When two steel frames are bolted together on site, a gap of nominally 4 mm is left between a tie plate and the lug behind it, and something must fill it before the bolts are drawn up. Two M10 bolts, one 50 mm above the other, pass through the gap. The flat faces either side reach at least 25 mm from the bolts in every direction. The joint passes 1 kN sideways by the bolts' clamping. Two are used per machine, 50 a year, and the gap varies from floor to floor.

Drawing the bolts up over an open gap would bend the tie and pull the frames out of line, so the filler must be stiff and flat. It is a 40 x 90 mm piece of 4 mm S235, laser cut and powder coated, and other thicknesses can be cut from the same drawing when a site needs them.

Two closed 11 mm holes keep it from slipping out while the bolts are tightened. The plate reaches 20 mm beyond each hole's centre, twice the radius of a 20 mm washer, so the clamping force has metal behind it and the piece stays within the faces.

The model, in FreeCAD:

```python
"""Lower packer."""

import FreeCAD as App
import Part
from FreeCAD import Vector

CLEAR = {4: 4.5, 5: 5.5, 6: 6.6, 8: 9, 10: 11, 12: 13.5, 14: 16, 16: 17.5}  # screw: its clearance hole
LOWER_TIE_BOLTS = [(-275, 480), (-275, 530)]
TIE_EAR_Y, LOWER_TIE_Y = 1078, 1082  # packers, chosen on site, fill the gaps under the ties

bolts = LOWER_TIE_BOLTS
t = LOWER_TIE_Y - TIE_EAR_Y

(x, low), (_, high) = bolts[0], bolts[-1]
part = Part.makeBox(40, t, high - low + 40, Vector(x - 20, -t / 2, low - 20))
holes = [
    Part.makeCylinder(CLEAR[10] / 2, t + 2, Vector(bx, -t / 2 - 1, bz), Vector(0, 1, 0))
    for bx, bz in bolts
]
part = part.cut(holes)

result = part
Part.show(result)
```
